The shaft joins a gear to a propeller in a quadcopter where each gram shortens the flight. Lengths are from its lower end.

- Gear: acetal, 2.92 mm bore, pressed on from 0 to 7.1 mm. It must not slip.
- Two ball bearings, 3 mm bore, at 7.1 to 9.6 and 31 to 33.5 mm. The shaft is pushed up through the lower one, and the upper one is then pushed on from above.
- Propeller: slides on from above, starting at 33.7 mm, and its bore ends in a step at 41 mm. The bore is Ø3.05 with a flat 1.125 mm from the axis. An M1.6 screw at 37 mm crosses it, square to the flat, and threads into the shaft.
- Torque 20 mN m at peak, lift 1.3 N, up to 4,850 rpm.
- Mass below 1 g.
- 240,000 a year.

Torsion is slight: 16 × 20/(π × 3³) gives 3.8 MPa in the plain rod, and several times that at the cross hole is still little. Strength leaves the material open, and mass decides. In steel this rod would weigh 2.3 g. In 7075-T6 it weighs 0.8 g and still holds an M1.6 thread well, which a softer aluminium might not.

I start from drawn 3 mm rod, centreless ground to h6 (0 to −0.006 mm), so the bearing seats need no turning. Merely drawn, it varies by some hundredths, and the bearings would jam or sit loose. The lathe faces it, knurls the foot to key into the acetal, and parts it off at 41 mm. Both ends have 0.3 mm chamfers, the lower to enter the gear and the upper to enter the bearings and the propeller.

At the head I mill a flat 7.5 mm long, 1.1 mm from the axis, and drill and tap the cross hole through it at 37 mm. The flat turns the propeller to the right angle, and the shaft's end meets the step in its bore. The holes then line up without searching.

CAD program (build123d, mm):

```python
"""Rotor shaft. Drawn rod, knurled for the gear at its foot, with a flat and a cross hole for the propeller at its head.

The knurl covers the lowest 6 mm, short of the lower bearing, and isn't modelled.
"""

import math
from build123d import *

LEAD_IN = 0.3
SHAFT_D, SHAFT_Z0, SHAFT_L, CROSS_Z, CROSS_THREAD = 3, 22.5, 41, 59.5, 1.6
SHAFT_FLAT = 1.1
SHAFT_FLAT_L = 7.5
FOOT_UP = (Align.CENTER, Align.CENTER, Align.MIN)


def brick(x0, x1, y0, y1, root, tip, draft=0):
    """A block that tapers from height root toward height tip."""
    less = abs(tip - root) * math.tan(math.radians(draft))
    ends = [Wire.make_polygon([(x0 + s, y0 + s, z), (x1 - s, y0 + s, z), (x1 - s, y1 - s, z), (x0 + s, y1 - s, z)]) for s, z in ((0, root), (less, tip))]
    return Solid.make_loft(ends, ruled=True) if draft else Solid.make_box(x1 - x0, y1 - y0, abs(tip - root), Plane((x0, y0, min(root, tip))))


with BuildPart() as shaft:
    Cylinder(SHAFT_D / 2, SHAFT_L, align=FOOT_UP)
    chamfer(shaft.edges().filter_by(GeomType.CIRCLE), LEAD_IN)
    add(brick(-SHAFT_D, SHAFT_D, SHAFT_FLAT, SHAFT_D, SHAFT_L - SHAFT_FLAT_L, SHAFT_L), mode=Mode.SUBTRACT)
    with Locations((0, 0, CROSS_Z - SHAFT_Z0)):
        Cylinder(CROSS_THREAD / 2, 2 * SHAFT_D, rotation=(90, 0, 0), mode=Mode.SUBTRACT)

result = shaft.part
```
